Please close the top of a small sensor tray that is worn on a finger, between two layers of cloth. We need 15,000 a year.

Datum is the centre of the tray's top face. The tray is 10 mm wide (x) and 15 mm long (y), with 1.9 mm corners and a flat rim 1.1 mm wide. At the +y end a snout carries the lead out. It is 5 mm wide where it leaves the tray and 3.6 mm at its tip, 2 mm further out. A 1.4 mm groove for the lead runs along the snout and is open at the top.

The tray is filled to the rim with soft polyurethane. The outer cloth lies directly on it, and the tray is pushed along under that cloth after every wash. Every tenth of a millimetre of height tightens the sleeve on the finger.

Height matters most, so this is a film and not a moulded cover: 0.2 mm polycarbonate, die-cut from sheet. The potting supports it from below, so it needs no stiffness of its own, no ribs and no clips. It bonds to the filling and the rim.

The outline follows the tray's, including the snout, for an overall length of 17 mm. A plain 10 × 15 mm rectangle would leave the last 2 mm of the lead's groove open, where cloth could catch and the lead could lift out. The snout's slanted sides also lead the tray back out under the cloth. Between them and the tray's rounded corners, a square shoulder of only 0.6 mm is left on each side.

With no holes and one thickness, one stroke of the die makes it. It is symmetrical from side to side, so it fits with either face up.

CAD program (build123d, mm):

```python
"""Pod lid."""

from build123d import *

POD = (10, 15)
SHELL_ROUND = 1.9
SHELL_LID = 0.2
SHELL_PLAY = 0.1
SNOUT, SNOUT_WALL, SNOUT_TAPER = 2, 1.1, 1.4  # its length, the wall beside the groove, and how far each side slants out over twice that length, half of which lies within the tray's outline
LEAD = 1
JACKET = 0.15
POD_PORTS = [(0, POD[1] / 2, 0, LEAD)]


def groove_width(d):
    return d + 2 * JACKET + SHELL_PLAY


def shell_outlines(size, ports):
    """A module's body and its snouts, seen from above."""
    outlines = [RectangleRounded(*size, SHELL_ROUND)]
    for x, y, turn, d in ports:
        tip = groove_width(d) / 2 + SNOUT_WALL
        outlines.append(Pos(x, y) * Rot(Z=turn) * Polygon((tip + SNOUT_TAPER, -SNOUT), (tip, SNOUT), (-tip, SNOUT), (-tip - SNOUT_TAPER, -SNOUT), align=None))
    return outlines


size = POD
ports = POD_PORTS

outlines = shell_outlines(size, ports)
with BuildPart() as lid:
    with BuildSketch():
        add(outlines)
    extrude(amount=SHELL_LID)

result = lid.part
```
